A drone's camera sits in this watertight case and tilts from level to straight down. Take the tilt axis as datum, with zero midway along it. On one side a servo drives the case by a spline of 21 teeth, 4.8 mm across and 3 long; the servo's face ends at 13.7 mm from zero. On the other side a separate lid is welded on at 11.5 mm; its trunnion turns in a fixed cheek, which keeps the case on the spline without a screw. The hull's roof lies 8.3 mm above the axis and the case must clear it at every angle. The camera module is 13 mm wide, 11 high and 14.6 long, goes in from the lid's side and looks through a glass disc 8.5 mm across and 0.8 thick. The servo can stall at 0.18 N m. Salt spray and dips to 1 m are normal. Build 3,000 a year.

The roof close above the axis sets the layout. I hang the case low and forward: 21 mm high and 18 long, with its middle 5.5 mm below and 4 ahead of the axis. Top and rear then stand only 5 mm from the axis, so even a square corner would swing at 7.1 and clear the roof. The offset costs the servo next to nothing, about 0.001 N m for 15 g.

ABS welds well to a lid of the same material. The walls are 1.5 mm, and the inside is open on the lid's side, so case and core draw along the tilt axis. Only the window needs a slide. Its seat is 0.8 deep, so the glass lies flush, with a narrower opening behind it to bond on.

The spline is moulded 2.3 mm deep in a boss that stays closed behind, so no water gets in there. It is 0.07 under the servo's size for a tight fit.

CAD program (CadQuery, mm):

```python
"""Camera housing. Origin on the tilt axis; it looks along -y."""

import math
import cadquery as cq

DRAFT = 1
CAMERA_W, CAMERA_H, CAMERA_L = 26, 21, 18
CAMERA_AHEAD, CAMERA_DROP = 4, 5.5  # its middle, from the tilt axis
CAMERA_WALL, LENS_X, LENS_Z, WINDOW_D = 1.5, 3.5, -8.5, 8.5
TILT_SERVO = (22.8, 12.2, 6.8, 15.9, 32.3, (27.8, 0), 2.4, 6.1, 11.6, 4, 4.8, 3, 21)


def tan(degrees):
    return math.tan(math.radians(degrees))


def rounded(size, grow, z):
    """A rounded rectangle (width, length, corner), grown all round, at height z."""
    plan = cq.Sketch().rect(size[0] + 2 * grow, size[1] + 2 * grow).vertices().fillet(size[2] + grow).reset()
    return plan.moved(cq.Location((0, 0, z)))


def block(size, tip, root, grow=0, draft=DRAFT):
    """A drafted rounded block: size + grow at height tip, wider toward height root."""
    ends = rounded(size, grow, tip), rounded(size, grow + abs(root - tip) * tan(draft), root)
    return cq.Workplane().placeSketch(*ends).loft(ruled=True)


def spline_section(d, teeth):
    """The serrated section of a servo's output."""
    points = []
    for k in range(2 * teeth):
        r, angle = d / 2 - 0.25 * (k % 2), math.pi * k / teeth
        points.append((r * math.cos(angle), r * math.sin(angle)))
    return points


CAMERA_SPLIT, CAMERA_FRONT = CAMERA_W / 2 - CAMERA_WALL, -CAMERA_AHEAD - CAMERA_L / 2


def camera_box(tip, root, grow):
    """The camera's section between two places along the tilt axis."""
    return (
        block((CAMERA_H, CAMERA_L, 2), tip, root, grow, DRAFT / 2)
        .rotate((0, 0, 0), (0, 1, 0), 90)
        .translate((0, -CAMERA_AHEAD, -CAMERA_DROP))
    )


def camera_window_hole(past):
    """The glass's seat and the aperture behind it."""
    front = cq.Workplane("XZ", origin=(LENS_X, CAMERA_FRONT, LENS_Z))
    seat = front.workplane(offset=-0.8).circle(WINDOW_D / 2 + 0.05).extrude(0.8 + past)
    aperture = front.workplane(offset=-CAMERA_WALL - 0.6).circle(WINDOW_D / 2 - 0.8).extrude(CAMERA_WALL + 0.6)
    return seat.union(aperture)


end, (spline, _, teeth) = -CAMERA_W / 2, TILT_SERVO[10:]

# drafted boss round the servo's output, wider toward the wall
boss_r, boss_h = (spline + 3) / 2, 2.7
boss = cq.Solid.makeCone(
    boss_r + boss_h * tan(DRAFT), boss_r, boss_h, cq.Vector(end + 1, 0, 0), cq.Vector(1, 0, 0)
)

# 21-tooth servo spline
socket = (
    cq.Workplane(cq.Plane(origin=(end, 0, 0), xDir=(0, -1, 0), normal=(1, 0, 0)))
    .polyline(spline_section(spline - 0.07, teeth))
    .close()
    .extrude(2.3)
)

housing = (
    camera_box(end, CAMERA_SPLIT, -0.2)
    .faces("<X")
    .edges()
    .fillet(0.8)
    .cut(camera_box(end + CAMERA_WALL, CAMERA_SPLIT, -0.2 - CAMERA_WALL))
    .union(cq.Workplane(obj=boss))
    .cut(socket)
    .cut(camera_window_hole(1))
)

result = housing
```
